A connecting rod in a heavy robot arm turns at each end on a pin through a fork, under a pull of up to 116 kN; two pins an arm make 60 a year. From the outer face of the first prong, that prong's Ø80 bore runs to 55 mm, the second prong stands from 243 to 298 mm, and between them two taper roller bearings of Ø70 bore have the outer faces of their inner rings at 72.75 and 225.25 mm, with a seal lip for Ø80 just outside each. A sleeve of Ø70.25 bore stands between the inner rings, from 96.9 to 201.1 mm, and is ground to length at assembly to set the bearings' preload. A cap comes in through the second prong, bears on the far bearing, takes the pin's end in a Ø70 bore up to 260 mm, and is drawn toward the pin to clamp both bearings, which must not squeeze the prongs together.

Each bearing passes 58 kN to the pin about 58 mm from the middle of its prong. That is 3.4 kN m, and 100 MPa in a Ø70 shaft, which 42CrMo4 carries with a wide margin. The pin is turned from bar, and its two working diameters are ground.

A Ø80 neck fills the first prong and runs on under the seal. Its step down to Ø70, at 72.75 mm, is the shoulder that presses on the first bearing. The Ø70 part then passes both bearings and ends at 259 mm, 1 mm short of the bottom of the cap's bore, so the cap meets the bearing and not the pin's end.

An M20 thread, 40 mm deep in that end, takes the clamping screw. The Ø220 × 21 head stands 1 mm off the prong, so the screw's force closes through the inner rings and the sleeve between them, and never through the fork.

The model, in FreeCAD:

```python
"""Rod pin. z runs from the head's outer face, so the first prong's outer face lies at z = 22; PRONG, EYE, ROD_PIN_END and the places worked out from them count from the arm's middle plane, where that face is at -225."""

import FreeCAD as App
import Part
from FreeCAD import Vector

LEAD = 1  # lead-in chamfer of bores, spigots and shafts
SLIP = 0.04
M20_D, M20_PITCH = 20, 2.5

PRONG_NEAR = -225
PRONG_FAR = 73
EYE_NEAR = -166
B30214_BORE, B30214_WIDTH = 70, 26.25
ROD_SEAL_BORE = 80
ROD_SEAT_DEPTH, ROD_PIN_HEAD, ROD_CAP_FLANGE, ROD_PIN_END = 40, (220, 21), (140, 16), 34
ROD_PIN_GAP = 1  # the head stands off the fork, so that the screw clamps the cones and not the prongs
ROD_PIN_NECK = PRONG_NEAR - ROD_PIN_GAP
ROD_BACK = EYE_NEAR + ROD_SEAT_DEPTH - B30214_WIDTH  # what the pin bears on
ROD_CAP_FACE = PRONG_FAR + ROD_CAP_FLANGE[1]
ROD_PIN_SCREW_LENGTH = 90
ROD_PIN_SCREW_GRIP = ROD_CAP_FACE - ROD_PIN_END  # from under the head to the tapped face


def turned(d, z0, z1, *leads):
    """A cylinder from z0 to z1, with a lead-in on its rims at the heights in leads."""
    step = Part.makeCylinder(d / 2, z1 - z0, Vector(0, 0, z0))
    rims = [e for e in step.Edges
            if isinstance(e.Curve, Part.Circle) and any(abs(e.CenterOfMass.z - z) < 0.001 for z in leads)]
    return step.makeChamfer(LEAD, rims)


head_top = ROD_PIN_HEAD[1]
shoulder = head_top + ROD_BACK - ROD_PIN_NECK
end = head_top + ROD_PIN_END - ROD_PIN_NECK

head = turned(ROD_PIN_HEAD[0], 0, head_top, 0, head_top)
neck = turned(ROD_SEAL_BORE - SLIP, head_top, shoulder, shoulder)
shank = turned(B30214_BORE, shoulder, end, end)
pin = head.multiFuse([neck, shank]).removeSplitter()

# A blind thread has its tap drill three pitches deeper
tap = ROD_PIN_SCREW_LENGTH - ROD_PIN_SCREW_GRIP + 2 * M20_PITCH
drill = tap + 3 * M20_PITCH
pin = pin.cut(Part.makeCylinder(M20_D / 2, tap, Vector(0, 0, end - tap)))
pin = pin.cut(Part.makeCylinder((M20_D - M20_PITCH) / 2, drill, Vector(0, 0, end - drill)))

result = pin
Part.show(result)
```
